Please design the lid that closes the encoder room at the back of a servo motor. The motor's rear face is 76 mm square with notched corners, and the room in it is 67 mm across. Positions count from the motor's axis.

Four M3 threads, 6.5 mm deep, lie at ±17.5 and ±31.2 mm. Four M4 cap screws, sunk in 7.5 mm recesses at ±32.0 and ±18.5 mm, hold the motor together and must stay reachable with the lid on. The metal round each of them is 14 mm across.

A foam gasket of the lid's outline goes between, held to 1 mm by steel rings under the M3 screws. The encoder stays 3 mm below the rear face. The motor must reach IP54 on a vibrating vehicle. Yearly need: 2,000.

An outline with four deep reliefs, a recess and four holes comes out of one die, so the lid is cast in A380, trimmed, tumbled and painted. Nothing on it needs machining.

It is 72 mm square, 2 mm inside the motor's edge all round. At each M4 screw the outline is cut back on a 4.5 mm radius. That clears the 7.5 mm recess and still leaves 2.5 mm of the 14 mm column for the gasket.

The plate is 3.4 mm thick, with a recess on the inside, 54 mm across and 1.2 mm deep, that leaves 2.2 mm in the middle. The rim keeps its full thickness under the M3 screws, where the clamping force acts.

Sides and holes have 3° of draft. The holes narrow from 3.8 mm inside to 3.4 mm outside, which still passes an M3.

The model, in CadQuery:

```python
"""Rear cover."""

import math
import cadquery as cq

CLEAR = {3: 3.4, 4: 4.5, 5: 5.5, 6: 6.6}
MOTOR_HALF, MOTOR_FLAT, MOTOR_WEB, MOTOR_EDGE_R = 38, 24, 29.5, 1  # half the square, half a flat, where the notch's web starts
TIE_PCD = 74
TIE_TURNS = (30, 150, 210, 330)
COVER_T, COVER_INSET, COVER_RELIEF_D, COVER_RECESS_D, COVER_RECESS_H, COVER_DRAFT = 3.4, 2, 9, 54, 1.2, 3
COVER_SCREW = (17.5, 31.2)


def slope(angle):
    return math.tan(math.radians(angle))


def polar(radius, angle):
    return radius * math.cos(math.radians(angle)), radius * math.sin(math.radians(angle))


def circle_of(pcd, turns):
    return [polar(pcd / 2, turn) for turn in turns]


def four(x, y):
    return [(x, y), (-x, y), (-x, -y), (x, -y)]


TIE_SPOTS = circle_of(TIE_PCD, TIE_TURNS)


def motor_outline(grow=0):
    """Corners of the motor's section: a square with notched corners."""
    half, flat, web = MOTOR_HALF + grow, MOTOR_FLAT + grow, MOTOR_WEB + grow * slope(22.5)
    quarter = [(half, flat), (web, flat), (flat, web), (flat, half)]
    return quarter + [(-y, x) for x, y in quarter] + [(-x, -y) for x, y in quarter] + [(y, -x) for x, y in quarter]


def cover_outline():
    """The motor's section, a little smaller and relieved round the tie screws."""
    (half, _), (web, flat) = motor_outline(-COVER_INSET)[:2]
    x, y = (v - COVER_RELIEF_D / 2 for v in TIE_SPOTS[0])
    quarter = [(half, y), (x, y), (x, web + flat - x), (flat, web), (flat, half)]
    side = [(a, -b) for a, b in quarter[::-1]] + quarter
    corners = side + [(-a, -b) for a, b in side]
    outline = cq.Wire.makePolygon([cq.Vector(a, b, 0) for a, b in corners], close=True)

    def from_centre(wire):
        return sorted(wire.Vertices(), key=lambda v: v.Center().Length)

    outline = outline.fillet2D(MOTOR_EDGE_R, from_centre(outline)[4:])
    return outline.fillet2D(COVER_RELIEF_D / 2, from_centre(outline)[:4])


top = cover_outline()
bottom = top.offset2D(-COVER_T * slope(COVER_DRAFT), "intersection")[0].moved(cq.Location(cq.Vector(0, 0, -COVER_T)))

recess = cq.Workplane("XY").circle(COVER_RECESS_D / 2).extrude(-COVER_RECESS_H, taper=30)
screw_holes = (
    cq.Workplane("XY")
    .pushPoints(four(*COVER_SCREW))
    .circle((CLEAR[3] + 0.4) / 2)
    .extrude(-COVER_T, taper=COVER_DRAFT)
)

cover = cq.Workplane(obj=cq.Solid.makeLoft([top, bottom])).cut(recess).cut(screw_holes)

result = cover
```
